People open and shut an autoclave by the cover over its door, with up to 70 N, and it hides the beams, the lock, a 24 V motor and a disc at 134 °C. Measured from the cabinet's left side, the bench and the front plate's face, a hinge bar meets it 16 mm in and 46 ahead at heights 120, 289 and 458, and guide brackets 61 ahead, at 476 and 526 mm in and heights 212 and 462; beams at heights 170 and 420 reach 67 ahead, and fixed catch forks there, 45 mm tall, reach 578 mm in and 62 ahead. It is lowered 8 mm into place, swings 92 degrees, must stop short of a column 588 mm in and share its crowned front (radii 4,300 across, 1,950 upright), and must let a release key in from below at 450 mm; we build 400 a year.

The cover needs a crowned face outside and fixing posts inside. Thermoforming would need a cheaper tool but cannot make the posts and ribs, so I injection mould it in PC-ABS. The V0 grade resists flame, as a motor and its cable lie behind.

It is 580 mm wide with an even 3 mm wall, and the sides have 1 degree of draft. Ribs stiffen the upper and lower edges. Seven posts meet the bar and the brackets, and small ribs brace the four that take the pull.

The right wall would hit the catch forks, so it has two notches open to the rear. Each reaches 35 mm below the beam's middle but only 28 above, because the cover comes down 8 mm when fitted. Underneath, an opening about 70 mm wide lets fingers in behind the front edge, and one about 20 mm wide admits the key. The sides of these openings slope by 3 degrees, so the mould's halves shut on each other without slides.

The model, in build123d:

```python
"""Cover."""

from functools import cache
from build123d import *

WIDTH = 719
TOP = 541
UNDER = 40
AZ = 295
BEAM_DZ = 125
BEAM_ZS = (AZ + BEAM_DZ, AZ - BEAM_DZ)
SHAFT = Vector(450, -44)
MID_Z, FRONT_TOP, BULGE, PLAN_R, SIDE_R = 289, 538, 83, 4300, 1950
BAND_STEP, BAND_HALF, BAND_R, BAND_X = 6, 140, 6800, -30
SHELL_T = 3
COVER_W = 580
COVER_BACK = -4
GRIP_Y = -56
CORNER_R, INSIDE_R, NOTCH_DRAFT = 3, SHELL_T / 2, 3  # the mould's halves shut on each other at the notches' draft
BAR_X, BAR_Y, BAR_SCREW_ZS = 16, -46, (120, 289, 458)
GUIDE_DZ = 30
GUIDE_X = 461
GUIDE_Y = -61
GUIDE_L = 80
GUIDE_SCREWS = [(x, z + GUIDE_DZ + 12) for z in BEAM_ZS for x in (GUIDE_X + 15, GUIDE_X + GUIDE_L - 15)]
RIB_DZ = 188


def rod(d, a, b):
    way = Vector(b) - Vector(a)
    return Solid.make_cylinder(d / 2, way.length, Plane(a, z_dir=way))


def outline(*corners):
    """A face from corners (x, y) or (x, y, radius)."""
    with BuildSketch() as s:
        Polygon(*[c[:2] for c in corners])
        for x, y, r in (c for c in corners if len(c) == 3):
            fillet(s.vertices().sort_by_distance((x, y, 0))[0], r)
    face = s.face()
    return face if face.normal_at().Z > 0 else -face


def drafted(face, y0, y1, draft):
    """An outline in (x, z), full size at y0, that narrows toward y1."""
    solid = Plane.XZ * Solid.extrude_taper(face, (0, 0, abs(y1 - y0)), draft)
    return Pos(0, y0) * (solid if y1 < y0 else solid.mirror(Plane.XZ))


@cache
def crown(inset):
    """All that lies behind the front face, which is curved both ways."""
    with BuildPart() as p:
        with BuildSketch(Plane.YZ):
            with BuildLine():
                apex, sag = inset - BULGE, MID_Z ** 2 / (2 * SIDE_R)
                Bezier((apex + sag, 0), (apex - sag, MID_Z), (apex + sag, 2 * MID_Z))
                Polyline((apex + sag, 2 * MID_Z), (40, 2 * MID_Z), (40, 0), (apex + sag, 0))
            make_face()
        centre = Axis((0, PLAN_R - BULGE, 0), (0, 0, 1))
        revolve(axis=centre, revolution_arc=12)
    return Pos(WIDTH / 2, 0) * p.part.rotate(centre, -6)


def band(inset):
    with BuildSketch() as s:
        add(outline((-20, 0), (WIDTH + 20, 0), (WIDTH + 20, TOP), (-20, TOP)))
        for side in (-1, 1):
            with Locations((BAND_X, MID_Z + side * (BAND_HALF - BAND_R))):
                Circle(BAND_R - inset, mode=Mode.INTERSECT)
    return crown(inset - BAND_STEP) & drafted(s.face(), -55, -100, 5)


def front_body(face, back, inset):
    """The solid form of cover or column, so far inside its skin; one wall inside, it is the hollow, whose corners are round."""
    with BuildPart() as p:
        add([crown(inset), band(inset)])
        add(drafted(face, back, -100, 1), mode=Mode.INTERSECT)
        if inset == SHELL_T:
            fillet([e for e in p.edges() if e.center().Y < -45 and not e.is_interior], INSIDE_R)
    return p.part


def boss(x, z, y, d):
    return Solid.make_cone(d / 2, d / 2 + (y + 100) * 0.009, y + 100, Plane((x, y, z), z_dir=(0, -1, 0)))


@cache
def cover_body(inset):  # the lower edge dips at the free end, as a grip
    left, right, low, high, r = inset, COVER_W - inset, UNDER + inset, FRONT_TOP - inset, CORNER_R
    face = outline((left, low, r), (468, low, 200), (515, low - 5, 200), (right, low - 2, r), (right, high, r), (left, high, r))
    return front_body(face, COVER_BACK, inset)


def cover_notches():
    """Two round the catch forks, and a pair beside each door hinge; underneath, one for the fingers and one for the release key."""
    slot = outline((0, -6.6), (0, 6.6), (COVER_BACK - 9, 5.9, 5.5), (COVER_BACK - 9, -5.9, 5.5))
    pairs = [Plane.YZ.offset(-5) * Pos(0, z + dz) * Solid.extrude(slot, (0, 0, 10)) for z in BEAM_ZS for dz in (-14, 14)]
    forks = [drafted(outline((565, z - 35), (595, z - 35), (595, z + 28), (565, z + 28)), 0, -64, NOTCH_DRAFT) for z in BEAM_ZS]
    return forks + pairs + [drafted(outline((x0, 25), (x1, 25), (x1, 50), (x0, 50)), 0, GRIP_Y, NOTCH_DRAFT) for x0, x1 in ((494, 566), (SHAFT.X - 12, SHAFT.X + 12))]


rib = lambda x0, x1, z0, z1, y: drafted(outline((x0, z0), (x1, z0), (x1, z1), (x0, z1)), -90, y, 0.5)
posts = [(BAR_X, z, BAR_Y) for z in BAR_SCREW_ZS] + [(x, z, GUIDE_Y) for x, z in GUIDE_SCREWS]
with BuildPart() as inside:
    add([rib(45, COVER_W, z - 1.1, z + 1.1, -53) for z in (MID_Z - RIB_DZ, MID_Z + RIB_DZ)])
    add([rib(x - 0.9, x + 0.9, z - 9, z + 9, GUIDE_Y) for x, z in GUIDE_SCREWS])
    for x in (90, 190, 290, 390, 490):
        add([rib(x - 1.1, x + 1.1, MID_Z + RIB_DZ, TOP, -40), rib(x - 1.1, x + 1.1, 0, MID_Z - RIB_DZ, -46)])
    add(rib(548, 550.2, BEAM_ZS[1] + 35, BEAM_ZS[0] - 35, -35))
    add([rib(549, COVER_W, z - 1.1, z + 1.1, -35.5) for z in (BEAM_ZS[1] + 38, BEAM_ZS[0] - 38)])
    add([boss(*at, 7) for at in posts])
    add(cover_body(SHELL_T / 2), mode=Mode.INTERSECT)
with BuildPart() as p:
    add(cover_body(0))
    add([cover_body(SHELL_T), *cover_notches()], mode=Mode.SUBTRACT)
    add(inside.part)
    add([rod(2.8, (x, y, z), (x, y - 8.4, z)) for x, z, y in posts], mode=Mode.SUBTRACT)

result = p.part
```
